- Datum: centre of the tail grid, on the board's surface. The board's edge is at Y = -8, and the cable comes in from there, parallel to the board.
- The part houses 16 bent contacts for the serial links of a pump controller.
- Contacts: 0.5 mm square, 2 x 8 on a 2.0 mm grid. Those with tails at Y = -1 lie 1.5 mm above the board, those at Y = 1 lie 3.5 mm above it. Tips at Y = -6.8.
- PHD-type plug: nose up to 16.0 x 3.9 mm, 4.7 mm deep. Within its outer 1.9 mm it has a detent 1.1 high at mid-height on each end, two keys 1.9 wide at the top corners and one full-width key below.
- Push: 16 N along Y.
- A neighbouring header stands at X = -10.
- Air 0 to 50 °C; UL 94 V-0.
- Quantity: 2,000 a year.

The plug arrives along the board, so the housing is a box lying on its side with its mouth flush with the edge. It is injection moulded in PA6 V0, which allows top and bottom walls of only 0.5 mm.

Outside it is 17.9 mm wide and 5 mm high, which leaves about 1 mm to the neighbour. The room is 16.1 x 4.0 mm and 4.8 mm deep. A 1.4 mm back wall grips the contacts; 3.6 mm of each stands free in the room, with the tips 1.2 mm behind the mouth.

The first 2 mm of the mouth is cut to suit the plug: a 1.2 mm notch through each end, two 2 mm openings at the top corners, and the full room width below. Top and bottom differ, so an inverted plug stops at the mouth.

The 0.9 mm end walls run on as cheeks to Y = 1, beside the bent tails. The housing sits flat on the board, so wash water can stay under it.

The part in CadQuery (millimetres):

```python
"""Serial header."""

import cadquery as cq

GRIP = 0.04
SIDE_PITCH = 2
SIDE_POST = 0.5
SIDE_L, SIDE_H, SIDE_MOUTH, SIDE_DEEP, SIDE_ROOM, SIDE_WALL, SIDE_END = 17.9, 5, 8, 6.2, 4.8, 0.5, 0.9
SIDE_NOTCH, SIDE_RELIEF = 1.2, 2

room = SIDE_L - 2 * SIDE_END
mouth = cq.Workplane("XZ", origin=(0, -SIDE_MOUTH, SIDE_H / 2))

housing = mouth.rect(SIDE_L, SIDE_H).extrude(-SIDE_DEEP)

# cheeks beside the bent tails
cheeks = (
    mouth.rarray(SIDE_L - SIDE_END, 1, 2, 1)
    .rect(SIDE_END, SIDE_H)
    .extrude(-SIDE_MOUTH - SIDE_PITCH / 2)
)
housing = housing.union(cheeks)
housing = housing.cut(mouth.rect(room, SIDE_H - 2 * SIDE_WALL).extrude(-SIDE_ROOM))

# notches for the plug's detents and keys
detents = mouth.rect(SIDE_L, SIDE_NOTCH).extrude(-SIDE_RELIEF)
keys = (
    mouth.pushPoints([(x * (room - SIDE_RELIEF) / 2, SIDE_H / 2) for x in (-1, 1)])
    .rect(SIDE_RELIEF, 2 * SIDE_WALL)
    .extrude(-SIDE_RELIEF)
)
slot = mouth.center(0, -SIDE_H / 2).rect(room, 2 * SIDE_WALL).extrude(-SIDE_RELIEF)
housing = housing.cut(detents).cut(keys).cut(slot)

# holes that grip the posts
posts = (
    mouth.rarray(SIDE_PITCH, SIDE_PITCH, 8, 2)
    .rect(SIDE_POST - GRIP, SIDE_POST)
    .extrude(-SIDE_DEEP)
)

result = housing.cut(posts)
```
